Where a robot's wrist fork bolts to the reducer that turns it, a bearing housing is clamped between the two. Distances run back from the crossing point of the mitre gears in the fork. The fork has a 95 mm bore that ends at its rear face, at 86 mm; the reducer's output face lies at 96 mm and has a 105 mm pilot bore, 21 deep. Ten M10 screws on a 136 mm circle pass from the reducer into the fork, with an 8 mm dowel on the same circle. Inside turns a hollow shaft on two 45 × 68 × 12 mm bearings, which start at 60 and 92 mm, with a 68 mm lip seal from 108 to 116. The joint passes 3 kNm of torque, and 1.3 kNm of bending from the robot's load. Gear oil stands in front of the seal. The robot sells 1,500 a year and has one.

One turned piece centres everything: fork, reducer and shaft bearings. It is 6061-T6, bored from thick tube, because weight at the wrist counts and the loads are mostly clamping.

The 10 mm between fork and reducer becomes a flange, 176 mm across. The ten screws squeeze it and the dowel passes through it. Torque puts 3,000 / (10 × 0.068) = 4.4 kN of shear on the joint at each screw. With about 27 kN a screw and a friction of 0.15, the joint holds 4.1 of that, so at peak torque the dowel has to take the rest. In front, a 94.94 mm spigot enters the fork. Behind, one of 104.94 mm enters the reducer by 20 mm.

Inside, a land bored to 61 mm between 72 and 92 mm gives both bearings a shoulder, so one goes in from each end. Their seats are 0.024 mm under 68. A circlip groove holds the rear bearing, and the same bore runs on to the end as the seal's seat. The whole piece is 56 mm long.

CAD program (build123d, mm):

```python
"""Root cartridge."""

import math
from collections import namedtuple
from build123d import *

PITCH = {3: 0.5, 4: 0.7, 5: 0.8, 6: 1, 8: 1.25, 10: 1.5, 12: 1.75, 16: 2, 20: 2.5, 24: 3}
CLEAR = {3: 3.4, 4: 4.5, 5: 5.5, 6: 6.6, 8: 9, 10: 11, 12: 13.5, 16: 17.5, 24: 26}
PLAY = 0.03
ALLOY_FIT = 0.00035
KEYS = {6: (6, 3.5, 2.8), 8: (7, 4, 3.3), 10: (8, 5, 3.3)}  # DIN 6885 by width: height, depth in shaft, depth in hub
KEY_WIDTH = 6
KEY_LENGTH = 16
DOWEL_D = 8


def on_x(x, y=0, z=0, way=1):
    return Plane((x, y, z), (0, 0, 1), (way, 0, 0))


def on_z(z, x=0, y=0, way=1):
    return Plane((x, y, z), (1, 0, 0), (0, 0, way))


def polar(radius, angle):
    return radius * math.cos(math.radians(angle)), radius * math.sin(math.radians(angle))


def ring(radius, count):
    """A bolt circle that straddles its plane's x axis."""
    return [polar(radius, (k + 0.5) * 360 / count) for k in range(count)]


Holes = namedtuple("Holes", "kind face spots d depth seat pitch", defaults=(None, None))
Reducer = namedtuple("Reducer", "flange_r flange_t body_r length spigot_r spigot ring_r ring_n ring_m carrier_r out_r out_n out_m pilot_r ratio")
R4 = Reducer(116, 20, 94, 30, 92, 34, 104, 16, 8, 84, 68, 10, 10, 52.5, 119)
FORK_REAR_X = -310
CROSS_X = -224
ROOT_FLANGE = (176, 10)  # diameter and thickness: the ten screws of the A4 carrier clamp it against the fork
BORE_CLIPS = {42: (44.5, 1.75), 62: (65, 2), 68: (71, 2.5)}  # DIN 472 by bore: groove, thickness
CARTRIDGE_R = 47.5
MOUNTING = 60
FORK_REAR_HOLES = Holes("tap", on_x(FORK_REAR_X, way=-1), ring(R4.out_r, R4.out_n), 10, 23)
FORK_REAR_DOWEL = Holes("ream", FORK_REAR_HOLES.face, [(R4.out_r, 0)], DOWEL_D, 11)


def outline(points, radius=0):
    """A closed outline whose corners are rounded by radius, or by as much as their sides allow; a point's third number is a radius of its own."""
    corners, radii = zip(*((Vector(x, y), own[0] if own else radius) for x, y, *own in points))
    if not radius:
        return Face(Wire.make_polygon(corners))
    arcs = []
    for before, corner, after, radius in zip(corners[-1:] + corners, corners, corners[1:] + corners[:1], radii):
        a, b = (before - corner).normalized(), (after - corner).normalized()
        half = math.radians(a.get_angle(b)) / 2
        leg = min(radius / math.tan(half) ** 0.5 if half < 1.3 else 6 * radius, 0.45 * (before - corner).length, 0.45 * (after - corner).length) * (corner.X != 0)
        arcs.append((corner + a * leg, corner + (a + b).normalized() * leg * (1 - math.sin(half)) / math.cos(half), corner + b * leg))
    edges = [Edge.make_three_point_arc(*arc) for arc in arcs if arc[0] != arc[2]]
    return Face(Wire(edges + [Edge.make_line(a[2], b[0]) for a, b in zip(arcs, arcs[1:] + arcs[:1])]))


def turned(section, plane=Plane.XY, mode=Mode.ADD, radius=0):
    """Revolves a section of (radius, height) points about the plane's normal."""
    revolve(Plane(plane.origin, plane.x_dir, -plane.y_dir) * outline(section, radius), Axis(plane.origin, plane.z_dir), mode=mode)


def prism(face, plane, start, end, mode=Mode.ADD):
    extrude(plane.offset(start) * face, end - start, dir=plane.z_dir, mode=mode)


def alloy_seat(d):
    return round(d * (1 - ALLOY_FIT), 3)


def clip_groove(d, z):
    """For the circlip that holds a bearing which ends at z."""
    groove, thickness = BORE_CLIPS[d]
    return -groove, z, z + thickness + 0.1


def pitch_of(holes):
    return holes.pitch or PITCH[holes.d]


def pilot_hole(holes):
    """Diameter and depth of the drill that goes before a tap or reamer."""
    if holes.kind == "tap":
        return round(holes.d - pitch_of(holes) + 0.001, 1), holes.depth + 2 * pitch_of(holes)
    return (holes.d - 0.15, holes.depth + 1) if holes.kind == "ream" else (holes.d, holes.depth)


def places(holes):
    return [holes.face.location * Pos(*spot) for spot in holes.spots]


def drilled(*sets):
    for holes in sets:
        r = holes.d / 2
        top = [(0, holes.seat[1]), (holes.seat[0] / 2, holes.seat[1]), (holes.seat[0] / 2, 0)] if holes.seat else [(0, 0)]
        end = [(r, -holes.depth), (0, -holes.depth)]
        if "through" not in holes.kind:
            d, depth = pilot_hole(holes)
            end = [*([(r, -holes.depth), (d / 2, -holes.depth), (d / 2, -depth)] if holes.kind == "tap" else [(r, -depth)]), (0, -depth - d / 2 * math.tan(math.radians(31 if holes.kind == "blind" else 20)))]
        cutter = Solid.revolve(Plane.XZ * outline([*top, (r, 0), *end]), 360, Axis.Z)
        with Locations(*places(holes)):
            add(cutter, mode=Mode.SUBTRACT)


Round = namedtuple("Round", "start outer inner keys threads holes grooves leads", defaults=((),) * 6)
EDGE = 0.5


def contour(piece, side):
    """The points of a stepped face with its edges broken; side is 1 outside and -1 in the bore."""
    steps = piece.outer if side > 0 else piece.inner
    points, radii = [], [d / 2 for d, _ in steps]
    for k, (r, z0, z1) in enumerate(zip(radii, [piece.start, *(z for _, z in steps)], (z for _, z in steps))):
        for z, neighbour, inward in ((z0, k - 1, 1), (z1, k + 1, -1)):
            depth, length = next((lead[1:] for lead in piece.leads if lead[0] == z and lead[1] * side > 0), (side * EDGE, EDGE))
            exposed = not 0 <= neighbour < len(steps) or side * (r - radii[neighbour]) > EDGE
            points += [(r - depth, z), (r, z + inward * length)][::inward] if exposed else [(r, z)]
    return points


def diameter_at(piece, z):
    return next(d for d, end in piece.outer if z <= end)


def relief(thread):
    """The groove at a thread's shoulder: diameter, and from z to z."""
    d, shoulder, tip = thread
    return d - 1.5 * PITCH[d], shoulder, shoulder + math.copysign(math.ceil(1.6 * PITCH[d]), tip - shoulder)


def key_face(piece, z):
    return on_x(diameter_at(piece, z) / 2 - KEYS[KEY_WIDTH][1], 0, z)


def key_outline(width, length):
    with BuildSketch() as sketch:
        SlotOverall(length, width)
    return sketch.face()


def stepped(piece):
    end = piece.outer[-1][1]
    inside = contour(piece, -1) if piece.inner else [(0, piece.start), (0, end)]
    turned(contour(piece, 1) + inside[::-1])
    for d, z0, z1 in (*map(relief, piece.threads), *piece.grooves):
        mouth = diameter_at(piece, (z0 + z1) / 2) / 2 * (d > 0)
        turned([(abs(d) / 2, z0), (mouth, z0), (mouth, z1), (abs(d) / 2, z1)], mode=Mode.SUBTRACT)
    for z in piece.keys:
        prism(key_outline(KEY_WIDTH, KEY_LENGTH), key_face(piece, z), 0, KEYS[KEY_WIDTH][0], Mode.SUBTRACT)
    drilled(*piece.holes)


def slip(d):
    return d - 2 * PLAY


ROOT_S, ROOT_PILOT = CROSS_X - FORK_REAR_X + ROOT_FLANGE[1], 20  # from the cross shafts back to the face of the A4 carrier, and on into it
ROOT_END = ROOT_S + ROOT_PILOT
ROOT_SCREW_HOLES = Holes("through", on_z(ROOT_S), FORK_REAR_HOLES.spots, CLEAR[R4.out_m], ROOT_FLANGE[1])
ROOT_DOWEL_HOLE = ROOT_SCREW_HOLES._replace(kind="ream through", spots=FORK_REAR_DOWEL.spots, d=DOWEL_D)
ROOT_CARTRIDGE = Round(MOUNTING, [(slip(2 * CARTRIDGE_R), ROOT_S - ROOT_FLANGE[1]), (ROOT_FLANGE[0], ROOT_S), (slip(2 * R4.pilot_r), ROOT_END)], [(alloy_seat(68), MOUNTING + 12), (61, ROOT_S - 4), (alloy_seat(68), ROOT_END)],
                       holes=[ROOT_SCREW_HOLES, ROOT_DOWEL_HOLE], grooves=[clip_groove(68, ROOT_S + 8)])
piece = ROOT_CARTRIDGE

with BuildPart() as part:
    stepped(piece)

result = part.part
```
